- Closes the hand opening in a robot's hollow lower arm, and carries a cable connector and an inside cable clamp.
- Datum: middle of the opening, x across, z along the arm.
- Opening: 128 wide, 288 long, with round ends. The flat rim round it is 168 × 328.
- Rim threads: M6 at (±71, ±80) and (0, ±151).
- Connector at (0, 70): its body needs 86 × 35. Its flange, 113 × 43.4, lies outside and has four 4.5 holes at ±51.5 and ±16 from its centre. Nobody can hold a nut behind it.
- Clamp: two posts with M6 end threads stand inside at (±28, −75).
- Loads: plugging by hand and the tug of a moving cable.
- Dry hall with wood dust, which must stay out.
- 1,500 a year.

This is a flat lid with holes, so it is laser-cut from galvanised sheet and needs no paint.

The outline follows the rim: 168 wide and 328 long with 84 mm end radii. It overlaps the opening by 20 mm all round, enough for the six screws and a bead of sealant. The screw holes are 6.6 mm and sit 13 mm in from the edge.

Thickness is 4 mm because the connector's M4 screws thread straight into the sheet. At 0.7 mm pitch that gives more than five turns, and no nuts are needed inside. The four threads lie within the opening's width, so screw ends meet nothing.

The connector window is 86 × 35 with 3 mm corners. Two more 6.6 mm holes take the screws of the clamp posts, so connector, clamp and lid come off as one unit.

The part in CadQuery (millimetres):

```python
"""Arm hatch. It lies flat with its outside up: y runs along the arm, and the middle of the opening is at (0, 460)."""

import cadquery as cq

CLEARANCE = {3: 3.4, 4: 4.5, 5: 5.5, 6: 6.6, 8: 9, 10: 11, 12: 13.5, 16: 17.5, 20: 22, 24: 26}


def grid(us, vs):
    return [(u, v) for u in us for v in vs]


CLAMP_SPAN = 56
COVER_T = 4
SOCKET_CUT = (86, 35)
SOCKET_SPOTS = grid((-51.5, 51.5), (-16, 16))
HATCH_RIM = [(0, 540, 84), (0, 380, 84)]
HATCH_HOLES = grid((-71, 71), (380, 540)) + [(0, 309), (0, 611)]
HATCH_CLAMP_Z = 385
HATCH_SOCKET_Z = 530

HATCH_CLAMP_SPOTS = [(CLAMP_SPAN / 2, HATCH_CLAMP_Z), (-CLAMP_SPAN / 2, HATCH_CLAMP_Z)]

(_, rim_top, rim_r), (_, rim_bottom, _) = HATCH_RIM

hatch = (
    cq.Workplane("XY")
    .center(0, (rim_top + rim_bottom) / 2)
    .slot2D(rim_top - rim_bottom + 2 * rim_r, 2 * rim_r, 90)
    .extrude(COVER_T)
)

# hatch screws and clamp
screw_holes = (
    cq.Workplane("XY")
    .pushPoints(HATCH_HOLES + HATCH_CLAMP_SPOTS)
    .circle(CLEARANCE[6] / 2)
    .extrude(COVER_T)
)

socket_cutout = (
    cq.Workplane("XY", origin=(0, HATCH_SOCKET_Z, 0))
    .box(*SOCKET_CUT, COVER_T, centered=(True, True, False))
    .edges("|Z")
    .fillet(3)
)

# socket screws, M4
socket_holes = (
    cq.Workplane("XY", origin=(0, HATCH_SOCKET_Z, 0))
    .pushPoints(SOCKET_SPOTS)
    .circle(4 / 2)
    .extrude(COVER_T)
)

result = hatch.cut(screw_holes).cut(socket_cutout).cut(socket_holes)
```
